We need the two long members of a spraying drone's frame, left and right: 2,400 a year. Datum is mid-length and mid-height, x aft.

- Hinge castings close both ends at x = ±280. Their spigots, 25.3 wide, 50.3 high and 58 long, are bonded inside. M5 screws enter them from outboard at x = ±230 and ±274, 14.5 above and below the middle; M4 from below at ±229 and ±275.
- Load cells stand on top at x = -187 and 83, each on two M4 screws 21 either side. A screw with a 12 mm head passes up through the member into each cell; a 2.5 mm lead comes down 12 aft of it.
- A tie saddle takes one M4 on top at x = 212.
- Two 8 mm hoses, four 6.5 mm leads and some thinner ones enter from inboard, between x = 125 and 225.

At full thrust an arm lifts 490 N at x = ±762. Expect rain and fertiliser.

The spigots call for a hollow about 26 × 51 mm, so I take 6061-T6 box section, 30 × 55 × 2, sawn to 560 mm and powder coated.

Bending is worst over the rear load cell: 490 N × (762 − 83) mm = 333 N m. The 13 mm holes for the hold-down screw leave a section modulus of 3,350 mm³ there, hence 99 MPa, well under the alloy's yield of about 240.

Hoses and leads enter by a milled slot, 84 × 42 mm with 10 mm corners, in the inner wall only. The outer wall stays whole beside it.

Every hole in the top is repeated in the bottom, and the side holes lie evenly about mid-height. Turned over, the left beam is the right one, so one piece and one drilling jig serve both. M4 rivet nuts with small countersunk heads give threads in the 2 mm wall. A few 3 and 5 mm holes are spare.

The model, in CadQuery:

```python
"""Side beam. The same either way up, so that one piece serves both sides. Cables and hoses enter by the slot."""

import cadquery as cq

BEAM_X = 280
BEAM_W, BEAM_H, BEAM_WALL = 30, 55, 2
CABLE_SLOT = (134, 218, 42, 10)  # from, to, height and corner radius, in the inner wall
SPARE_HOLES = [(-29, 18, 3), (29, 18, 3), (130, 14.5, 5)]  # x, height off the middle, diameter
SADDLE_X = 212
SCREW_RISE = 14.5  # the frame's screws stand this far over and under its middle
RIVET_NUT_D = 6
RIVET_NUT_HEAD = 7
LEG_X = 252
FLANGE_SCREW_X, LIP_SCREW_X = 22, 23
TANK_X = -52
CELL_OFF = 135
CELL_SCREW_X = 21
HOLD_HOLE = 13
CELL_LEAD_X = 12
SIDES = (-1, 1)

CELLS_X = [TANK_X + s * CELL_OFF for s in SIDES]
CELL_NUTS_X = [x + s * CELL_SCREW_X for x in CELLS_X for s in SIDES]
LIP_SCREWS_X = [e * LEG_X + s * LIP_SCREW_X for e in SIDES for s in SIDES]


def box_tube(length, w, h, wall):
    """A box section along X, about the origin."""
    return (
        cq.Workplane("YZ")
        .rect(w, h)
        .rect(w - 2 * wall, h - 2 * wall)
        .extrude(length / 2, both=True)
    )


def cable_slot():
    x0, x1, high, r = CABLE_SLOT
    return (
        cq.Workplane("XZ")
        .center((x0 + x1) / 2, 0)
        .rect(x1 - x0, high)
        .extrude(-BEAM_W)
        .edges("|Y")
        .fillet(r)
    )


beam = box_tube(2 * BEAM_X, BEAM_W, BEAM_H, BEAM_WALL).cut(cable_slot())

# Screw holes and spare holes in the outer wall
flange_screws = [(e * LEG_X + s * FLANGE_SCREW_X, u * SCREW_RISE) for e in SIDES for s in SIDES for u in SIDES]
beam = beam.faces("<Y").workplane(origin=(0, 0, 0)).pushPoints(flange_screws).hole(5.5, 5)
for x, z, d in SPARE_HOLES:
    beam = beam.faces("<Y").workplane(origin=(0, 0, 0)).pushPoints([(x, u * z) for u in SIDES]).hole(d, 5)

# Holes through both the top and the bottom wall
for xs, d in ((CELLS_X, HOLD_HOLE), ([x + CELL_LEAD_X for x in CELLS_X], 4), (LIP_SCREWS_X, 4.5)):
    beam = beam.faces(">Z").workplane(origin=(0, 0, 0)).pushPoints([(x, 0) for x in xs]).hole(d)

# The holes for rivet nuts
for side in ("<Z", ">Z"):
    beam = (
        beam.faces(side)
        .workplane(origin=(0, 0, 0))
        .pushPoints([(x, 0) for x in (*CELL_NUTS_X, SADDLE_X)])
        .cskHole(RIVET_NUT_D, RIVET_NUT_HEAD, 90, 5)
    )

result = beam
```
